A gas cylinder helps to lift a robot's arm by pushing on a pin that stands out from the arm's cast root on one side only.
- Datum: the root's machined boss face, about 83 mm across.
- Into the boss runs a 40 mm H7 bore, 60 mm deep, with its mouth chamfered to 42 mm. A 17.5 mm hole leads on from its floor to the arm's back, where a screw head has room.
- The cylinder's eye is 54 mm wide, with its middle 42 mm out. It has two lined bushes of 40 mm bore, each 25 mm long.
- A loose 4.7 mm washer runs on the eye's inner side. A cap closes the outer end with an M12 screw.
- Thrust: up to 20.7 kN, square to the pin, turning relative to the arm with each stroke.
- The joint must never work loose.
- 300 a year.

The pin is a cantilever: 20.7 kN at 42 mm gives 870 N m at the boss. A press fit alone could fret under that in cast iron, so the pin also has a collar, 78 mm in diameter and 10 mm thick, which an M16 screw from behind, tightened to 100 kN, draws onto the boss. The shank's fit, 0.018 to 0.059 mm tight, holds back some 27 to 88 kN of that pull by friction. At its loosest 73 kN reach the collar, and on a ring of 77 and 42 mm they resist 910 N m before an edge lifts. At its tightest only 12 kN do, but there the fit presses with about 104 MPa, of which the thrust takes 80 at the bore's mouth. In between, collar and fit share the load.

The shank is 40.05 mm, tight in its bore, and ends 2 mm short of the floor, so the collar seats first.

The journal is ground to 39.96 mm for the lined bushes, which bear about 10 MPa. Where it leaves the collar it sees 20.7 x 32 = 662 N m, or 106 MPa, so I use 42CrMo4. Collar and washer fill the 15 mm to the eye except for 0.3 mm of play.

The journal ends 0.5 mm beyond the eye, so a cap screwed to it can't pinch the eye. The pin is turned, ground and blackened.

The model, in FreeCAD:

```python
"""Balancer pin."""

import math
import FreeCAD as App
import Part
from FreeCAD import Vector

LEAD = 1  # lead-in chamfers of bores and spigots
PITCH = {3: 0.5, 4: 0.7, 5: 0.8, 6: 1, 8: 1.25, 10: 1.5, 12: 1.75, 16: 2}


def section(*corners):
    """Half of a round piece, (radius, z) or (radius, z, chamfer), to be revolved about Z."""
    points = [Vector(r, 0, z) for r, z in chamfered(corners)]
    return Part.Face(Part.makePolygon(points + points[:1]))


def chamfered(corners):
    points = []
    for k, corner in enumerate(corners):
        if len(corner) == 2:
            points.append(corner)
            continue
        for other in (corners[k - 1], corners[(k + 1) % len(corners)]):
            share = corner[2] / math.dist(corner[:2], other[:2])
            points.append((corner[0] + (other[0] - corner[0]) * share, corner[1] + (other[1] - corner[1]) * share))
    return points


def tap(z, inward, d, depth):
    """A tapped hole on the axis: the thread, and the core drilled three pitches deeper."""
    lead = PITCH[d]
    core = round(d - lead + 0.01, 1)
    drilled = depth + 3 * lead
    mouth, direction = Vector(0, 0, z), Vector(0, 0, inward)
    thread = Part.makeCylinder(d / 2, depth, mouth, direction)
    return thread.fuse(Part.makeCylinder(core / 2, drilled, mouth, direction)).removeSplitter()


BALANCER_NEAR = 205
CRANK_FACE = 163
CRANK_SEAT = (40, 60)
HEAD_FLATS = 54
EYE_BUSH = (CRANK_SEAT[0], 44, 25)
CRANK_COLLAR = (78, 10)
CRANK_PIN, CRANK_PIN_END = BALANCER_NEAR + HEAD_FLATS / 2 + 0.5 - CRANK_FACE, 2 - CRANK_SEAT[1]
CRANK_JOURNAL, CRANK_SHANK = EYE_BUSH[0] - 0.04, CRANK_SEAT[0] + 0.05  # f7; s6
CRANK_PIN_PROFILE = [(0, CRANK_PIN), (CRANK_JOURNAL / 2, CRANK_PIN, LEAD), (CRANK_JOURNAL / 2, CRANK_COLLAR[1]), (CRANK_COLLAR[0] / 2, CRANK_COLLAR[1], LEAD), (CRANK_COLLAR[0] / 2, 0, 0.5),
                     (CRANK_SHANK / 2, 0), (CRANK_SHANK / 2, CRANK_PIN_END, LEAD), (0, CRANK_PIN_END)]

pin = section(*CRANK_PIN_PROFILE).revolve(Vector(0, 0, 0), Vector(0, 0, 1), 360)
pin = pin.cut(tap(CRANK_PIN, -1, 12, 28))  # cap screw
pin = pin.cut(tap(CRANK_PIN_END, 1, 16, 30))  # draw screw

result = pin
Part.show(result)
```
